A pepper mill's head is plastic inside, but it has to turn a 5 mm square aluminium shaft with 0.3 mm corner radii. Design the piece between them.

It lies flat against the underside of the head's deck, centred on the shaft, in a round space 35 mm across; up to 3 mm of height is free. The plastic will be moulded around your outline with 0.15 mm of gap, and can take the torque on its walls. Two 2.5 mm tapping screws, with heads 4.8 mm across, go up into the deck 8 mm either side of the centre. They shouldn't carry the torque.

The worst twist is 2 N m. The shaft must slide through freely when the grind is set and when the head is lifted off, yet with little side play, because this is one of its guides. Dry pepper can touch the piece. 20,000 a year.

The twist arrives on a 5 mm square and must leave through plastic, so the plate's job is to lengthen the lever. An oblong 27 × 14 mm with 2 mm corners has about 23 mm between its contact points: 2000 / 23 = 87 N on each wall, which ABS or a similar plastic bears easily.

Stainless 304 strip, 2.5 mm thick, suits food contact. Half of each shaft face carries 2000/(4 × 2.5 × 2.5 × 1.25) = 64 MPa, below aluminium's yield. Outline and holes are punched in one compound die, so the square stays central to the edges, and the plate is then tumbled.

The square hole is 5.1 mm, which leaves 0.05 mm a side for sliding. The screw holes are 3 mm, with more slack than the outline has in its pocket, so the walls meet the load before the screws do. At least 3.9 mm of metal is left around each screw hole, enough for clean punching.

CAD program (OpenSCAD, mm):

```openscad
// Drive plate.

$fn = 96;

slide = 0.05;
plate_l = 27;
plate_w = 14;
plate_t = 2.5;
plate_corner = 2;
plate_screw_r = 8;
plate_hole = 3;
square_side = 5;
corner = 0.3;
square_hole = square_side + 2 * slide;

eps = 0.01;

module rounded_rect(l, w, r) {
    offset(r = r)
        square([l - 2 * r, w - 2 * r], center = true);
}

module plate() {
    difference() {
        linear_extrude(height = plate_t)
            rounded_rect(plate_l, plate_w, plate_corner);

        translate([0, 0, -eps])
            linear_extrude(height = plate_t + 2 * eps)
                rounded_rect(square_hole, square_hole, corner);

        for (x = [-plate_screw_r, plate_screw_r])
            translate([x, 0, -eps])
                cylinder(d = plate_hole, h = plate_t + 2 * eps);
    }
}

plate();
```
